Under the rear deck of a small rover, a cross member ties the two side rails together and takes the deck's screws. Two batteries are lifted out past it.

Datum: the rover's centreline and the line of the bracket screws; forward is negative.

- Edge brackets on the rails: one M4 each at x ±145, y 0.
- Deck sheet, screwed from above: M4 at (±122, 0), (±122, −47) and (±142, 46).
- The rails' inner edges are at x ±157; the top must lie flush with them.
- Batteries rise through x ±98, from y −142.5 to y 8.5, and are guided by hand.
- Load: about 2 kg of deck fittings at 3 g, or 60 N at mid-span.

Quantity: 5 a year.

The batteries decide the shape. A straight strip behind them would miss the deck screws at y −47, so I make a flat U. Its arms, 44 mm wide, run the full 110 mm along the rails and carry all the screws. The bridge between them keeps 41 mm, from y 14 to y 55. That leaves 5.5 mm behind the batteries and 15 mm at each side.

The plate is 4 mm of 5052, thick enough to tap M4 directly. With 60 N in the middle of 290 mm, the bridge sees 60 × 290 / 4 = 4,350 N mm over 109 mm³, or 40 MPa. The inner corners have a 12 mm radius to spread the stress where bridge and arms meet.

It is laser-cut and then tapped in a jig. Its length of 313.6 mm drops between the rails with 0.2 mm at each end.

The part in CadQuery (millimetres):

```python
"""Rear beam."""

import cadquery as cq

SIDES = (-1, 1)
HALF_W = 192
LEG = 35
TAPPED_PLATE = 4
BUTT_GAP = 0.2
RIB_Y = 100
TEE_FAR = 47
DECK_BEAM_W = 110
BEAM_SCREW_X = 122
BEAM_SCREW_EDGE = 47
BATTERY_WINDOW = ((-120, 120), (-48, 114))  # the batteries' way out, in x and y from the rover's middle, which is RIB_Y ahead of the bracket screws; only the rear limit, 114, is used here
POST_X = 155
GANTRY_Y = -200
FOOT_SCREW = (13, 54)


def span(size):
    return -size / 2, size / 2


def window(x, y, radius):
    """An opening between limits."""
    return (
        cq.Workplane("XY")
        .center((x[0] + x[1]) / 2, (y[0] + y[1]) / 2)
        .rect(x[1] - x[0], y[1] - y[0])
        .extrude(TAPPED_PLATE)
        .edges("|Z")
        .fillet(radius)
    )


BEAM_HALF = HALF_W - LEG - BUTT_GAP
BEAM_TEE_SCREWS = [(s * (HALF_W - TEE_FAR), 0) for s in SIDES]
FOOT_INNER_X = POST_X - FOOT_SCREW[0]
BEAM_MIDDLE_SCREWS = [(s * BEAM_SCREW_X, 0) for s in SIDES]
BEAM_EDGE_SCREWS = [(s * BEAM_SCREW_X, BEAM_SCREW_EDGE) for s in SIDES]
BEAM_FOOT_SCREWS = [(s * FOOT_INNER_X, GANTRY_Y + FOOT_SCREW[1] + RIB_Y) for s in SIDES]
BEAM_WINDOW_X = (6, 113)
REAR_BEAM_SCREWS = [(x, -v) for x, v in BEAM_MIDDLE_SCREWS + BEAM_EDGE_SCREWS + BEAM_FOOT_SCREWS]


def make_rear_beam():
    """It is cut back between its ends, so that the batteries pass."""
    return (
        cq.Workplane("XY")
        .rect(2 * BEAM_HALF, DECK_BEAM_W)
        .extrude(TAPPED_PLATE)
        .edges("|Z")
        .fillet(2)
        .faces(">Z")
        .workplane(origin=(0, 0, 0))
        .pushPoints(BEAM_TEE_SCREWS + REAR_BEAM_SCREWS)
        .hole(4)
        .cut(window(span(2 * BEAM_WINDOW_X[1]), (-DECK_BEAM_W, BATTERY_WINDOW[1][1] - RIB_Y), 12))
    )


result = make_rear_beam()
```
